On top of a small drone, a shelf has to carry about 40 g of radio and video units on four hollow posts, 7.3 mm across with a 4 mm bore, which stand 46 mm apart across the craft and 70 mm apart along it. Measured back from the front posts, with x to the left of the centreline, a picture overlay unit lies on top from 5.5 to 24 mm (x = -21 to 19.5), a video transmitter on top from 39 to 70 mm and a receiver underneath from 31.5 to 69.5 mm (both x = -5 to 17.5), all in soft sleeves without screw holes. A display 27 mm square, centred on x = -6.5, must be readable from behind and above, and 2,000 shelves a year are needed.

Since the sleeved units have no screw holes, cable ties hold them. Twelve holes of 3.4 mm take six ties: four round the overlay unit, two of them crossed, and two that each hold transmitter and receiver together with the shelf between them.

The shelf is a flat plate, 46 x 73.5 mm and 2 mm thick, moulded in ABS, which is light, stiff enough for 40 g and easy to glue. A round pad of 7.3 mm at each corner covers the post's end. Below it a 3.8 mm spigot, 4 mm long, enters the bore and is glued there.

At the rear a tab, 24 mm wide and 14 mm long, slopes down at 45°, so the display faces back and up. It is 2.5 mm thick and carries the display's upper half on adhesive.

All holes and spigots run straight up and down. The mould parts at the top face, and its upper half dips to form the slope, so no slide is needed.

The model, in CadQuery:

```python
"""Deck. x points to the left, y to the rear and z up; the front posts stand at y = -26, and the shelf's top face lies on z = 82."""

from math import atan2, cos, degrees, radians, sin, sqrt
import cadquery as cq


def polar(radius, angle, x=0, y=0):
    return x + radius * cos(radians(angle)), y + radius * sin(radians(angle))


def pair(x, y):
    return [(x, y), (-x, y)]


DRAFT = 1
PLAY = 0.2
POST_X = 23
POST_FRONT = -26
POST_REAR = 44
POST_D = 7.3
POST_BORE = 4
DECK_TOP, DECK_T, DECK_FRONT, DECK_REAR = 82, 2, -28, 45.5
DECK_LOW = DECK_TOP - DECK_T
OVERLAY_BOX = (-21, 19.5, -20.5, -2)
VIDEO_BOX = (-5, 17.5, 13, 44)
DISPLAY_X = -6.5
DISPLAY_SLOPE = 45
TAB_W, TAB_L, TAB_T = 24, 14, 2.5  # the display's seat
TIE_T = 1
OVERLAY_TIES = {"straight": [((x, OVERLAY_BOX[2]), (x, OVERLAY_BOX[3])) for x in (-9.5, 17)],
                "under": [((12, -23), (-2, 1.5))], "over": [((-5, -23.5), (12, 3))]}
VIDEO_TIES = (26, 35)

FRONT_POSTS, REAR_POSTS = pair(POST_X, POST_FRONT), pair(POST_X, POST_REAR)
TAB_TIP = polar(TAB_L, -DISPLAY_SLOPE, DECK_REAR, DECK_TOP)


def tie_holes(start, end):
    """The centres of a tie's two holes, each half a tie's thickness beyond its end."""
    angle = degrees(atan2(end[1] - start[1], end[0] - start[0]))
    return [polar(-TIE_T / 2, angle, *start), polar(TIE_T / 2, angle, *end)]


deck = (
    cq.Workplane("XY", origin=(0, 0, DECK_LOW))
    .moveTo(0, (DECK_FRONT + DECK_REAR) / 2)
    .rect(2 * POST_X, DECK_REAR - DECK_FRONT)
    .extrude(DECK_T)
    .pushPoints(FRONT_POSTS + REAR_POSTS)
    .circle(POST_D / 2)
    .extrude(DECK_T)
    .pushPoints(FRONT_POSTS + REAR_POSTS)
    .circle((POST_BORE - PLAY) / 2)
    .extrude(-4, taper=DRAFT)  # spigots for the posts
)

tab = (
    cq.Workplane("YZ", origin=(DISPLAY_X, 0, 0))
    .polyline([
        (DECK_REAR, DECK_TOP),
        TAB_TIP,
        polar(TAB_T, -DISPLAY_SLOPE - 90, *TAB_TIP),
        (DECK_REAR + DECK_T - TAB_T * sqrt(2), DECK_LOW),
    ])
    .close()
    .extrude(TAB_W / 2, both=True)
)

holes = [point for ties in OVERLAY_TIES.values() for start, end in ties for point in tie_holes(start, end)]
holes += [(x, y) for x in (VIDEO_BOX[0] - TIE_T / 2, VIDEO_BOX[1] + TIE_T / 2) for y in VIDEO_TIES]
ties = cq.Workplane("XY", origin=(0, 0, DECK_LOW)).pushPoints(holes).circle(3.4 / 2).extrude(DECK_T)

result = deck.union(tab).cut(ties)
```
